- Holds a small driving camera above the front corner of a tracked robot's deck.
- Datum: the point where the camera's lock nut sits, 69 mm above the deck. X points inboard, Y rearward.
- Camera: 260 g, on an M10 stud that reaches 12 mm below the datum. It is aimed by turning, then locked by its nut.
- Deck: its edge lies at x = 2, so there is nothing to stand on under the camera itself. Two M8 countersunk screws come up through it at (16, 8) and (42, 8), and reach 13 mm above its top.
- Track: it runs past outboard of x = -28, with its top 28 mm above the deck. The flange of its front wheel reaches in to x = -23, up to 16 mm above the deck.
- Load: shocks on stairs, taken as 10 g on the camera, or 26 N about 50 mm above the datum.
- Rain, dust and mud.
- 60 a year.

The camera stands over the deck's edge while the screws lie inboard, so the post has to lean outward. I mill it from 32 mm aluminium 6061-T6 plate: the whole leaning profile is cut in one setting, and only the threads need others. It is anodised, with the threads masked.

The foot runs from x = 4 to 54, just inside the deck's edge and round both screws. The top runs from -21 to 26, so the lock nut has a full seat, and the post stays 7 mm inboard of the track.

At the foot the shock makes 26 N × 119 mm = 3.1 N·m. Both screws stand in one row across the robot, 8 mm from the foot's rear edge, so a rearward shock pulls on them hardest: 3.1 N·m / 8 mm is about 390 N, or 195 N on each, which is little for M8. Their threads are 15 mm deep, for screws that reach 13. The M10 thread is 14 mm deep, so the 12 mm stud never bottoms before the nut locks it.

CAD program (build123d, mm):

```python
"""Camera post. Its origin lies under the drive camera."""

from math import acos, sin, tan
from build123d import *

X, Y, Z = Vector(1, 0, 0), Vector(0, 1, 0), Vector(0, 0, 1)
CENTRE = [(0, 0)]
FINE = 1.5  # fine pitch, for M16 and M20; not used on this post
PITCH = {3: 0.5, 4: 0.7, 5: 0.8, 6: 1, 8: 1.25, 10: 1.5, 12: 1.75, 16: FINE, 20: FINE}  # ISO 261


def grid(us, vs):
    return [(u, v) for u in us for v in vs]


def spot(origin, z=Z, x=None):
    """A place whose Z, and X if given, point the given ways."""
    return Plane(origin, x_dir=x if x is not None else Y if abs(z.X) > 0.9 else X, z_dir=z).location


def on(way, level, points=CENTRE):
    """Places on the face that looks along way and lies at level; the points give the other two coordinates."""
    k = [abs(c) for c in way].index(1)
    return [spot((*p[:k], level, *p[k:]), way) for p in points]


WALL_TOP = 352
RIM_T = 10
DECK_T = 12
DECK_Z = WALL_TOP + RIM_T
DECK_TOP = DECK_Z + DECK_T
DRIVE_CAMERA = (-207, -488, 443)
CAMERA_POST_SCREWS = grid((-191, -165), (DRIVE_CAMERA[1] + 8,))
CUT = Mode.SUBTRACT


def outline(*corners):
    """A polygon; a third number rounds that corner."""
    if sum(a[0] * b[1] - a[1] * b[0] for a, b in zip(corners, corners[1:] + corners[:1])) < 0:
        corners = corners[::-1]
    points, ends, edges = [Vector(*c[:2]) for c in corners], [], []
    for k, (point, corner) in enumerate(zip(points, corners)):
        ends.append((point, point))
        if len(corner) > 2 and corner[2]:
            back, ahead = (points[k - 1] - point).normalized(), (points[(k + 1) % len(points)] - point).normalized()
            half = acos(back.dot(ahead)) / 2
            ends[-1] = point + back * (corner[2] / tan(half)), point + ahead * (corner[2] / tan(half))
            edges.append(Edge.make_three_point_arc(ends[-1][0], point + (back + ahead).normalized() * (corner[2] / sin(half) - corner[2]), ends[-1][1]))
    edges += [Edge.make_line(a, b) for (_, a), (b, _) in zip(ends, ends[1:] + ends[:1]) if a != b]
    return Face(Wire(edges))


def pad(sketch, start, end, axis=Z, mode=Mode.ADD):
    """Extrudes a sketch along an axis; the sketch is drawn in the other two coordinates."""
    plane = Plane.YZ.offset(start) if axis is X else Plane.XZ.offset(-start) if axis is Y else Plane.XY.offset(start)
    extrude(plane * sketch, amount=end - start, dir=axis, mode=mode)


def stepped_holes(places, *steps):
    """Cuts a hole of (diameter, depth) corners at each place."""
    section = outline((0, 0), *[(diameter / 2, -depth) for diameter, depth in steps], (0, -steps[-1][1]))
    with Locations(*places):
        add(Solid.revolve(Plane.XZ * section, 360, Axis.Z), mode=CUT)


def tapped(places, size, depth):
    """Blind threads, drilled three pitches deeper."""
    core = size - PITCH[size]
    stepped_holes(places, (size, 0), (size, depth), (core, depth), (core, depth + 3 * PITCH[size]))


foot = DECK_TOP - DRIVE_CAMERA[2]
with BuildPart() as piece:
    pad(outline((4, foot), (54, foot), (54, foot + 26, 4), (26, 0, 2), (-21, 0, 2), (-21, foot + 30, 4)), -16, 16, Y)
    tapped(on(-Z, foot, [(x - DRIVE_CAMERA[0], y - DRIVE_CAMERA[1]) for x, y in CAMERA_POST_SCREWS]), 8, 15)
    tapped(on(Z, 0), 10, 14)

result = piece.part
```
